Background: a live brass bar sits in a plastic housing on an earthed steel plate. This piece shuts the housing's open back and carries the bar.

From the plate's face upwards:

- The bar's underside, 8 x 74 mm, must rest at 10 mm, which also keeps the 500 V bar away from the plate.
- The housing's pocket is 8.7 x 75.1 mm at the plate and narrows to 8.5 x 74.9 mm at 10 mm.
- Each long wall has a window at mid-length, 9 mm long, from 2.3 to 4.7 mm.
- The piece is pushed in by hand, without tools, and must then stay while the housing is handled.
- A fitter may lean on a terminal screw with 100 N.
- Flame-retardant insulation is required. 4,000 a year.

A solid block 10 mm high would sink and cool slowly in a mould, so the seat is a shallow box, open towards the plate. Its roof is 1.7 mm thick and its walls about 1.6 mm. The walls stand on the plate with about 240 mm², and 100 N on the bar gives only 0.4 MPa.

It is moulded in flame-retardant nylon, 8.45 x 73.5 mm at its widest, so it drops into the pocket with play all round.

A barb on each long side stands out by 0.6 mm. Its upper side slopes and leads it into the pocket. Its flat lower side, at 2.5 mm, catches on the window's edge at 2.3 mm. The mould parts at that flat face, and the walls are drafted both ways from it. The barbs then need no slides. Inner edges are rounded by 0.8 mm.

CAD program (CadQuery, mm):

```python
"""Bar seat. Shuts the housing's back, keeps the bar in and insulates it from the plate."""

from math import radians, tan
import cadquery as cq

BAR_RISE = 10
MOULD_DRAFT = 1
POCKET_DRAFT = 0.6
SEAT, SEAT_WALL = (8.45, 73.5), 1.7  # its ends leave room for the stub of the gate
BARB = 0.6
BARB_LENGTH = 8
BARB_HEIGHT = 2
BARB_UP = 2.5


def drafted(width, length, height, draft=MOULD_DRAFT):
    """A block on z = 0 that has these sizes at its top and the mould's draft below."""
    spread = 2 * height * tan(radians(draft))
    return cq.Workplane("XY").rect(width + spread, length + spread).extrude(height, taper=draft)


width, length = SEAT
catch = cq.Workplane("XY", origin=(0, 0, BARB_UP))

# drafted both ways from the barbs' catch faces
lower = catch.rect(length, width).extrude(-BARB_UP, taper=POCKET_DRAFT)
upper = catch.rect(length, width).extrude(BAR_RISE - BARB_UP, taper=POCKET_DRAFT)
barbs = catch.rect(BARB_LENGTH, width + 2 * BARB).extrude(BARB_HEIGHT, taper=18)

pocket = (
    drafted(length - 2 * SEAT_WALL, width - 2 * SEAT_WALL, BAR_RISE - SEAT_WALL)
    .edges("not <Z")
    .fillet(0.8)
)

result = lower.union(upper).union(barbs).cut(pocket)
```
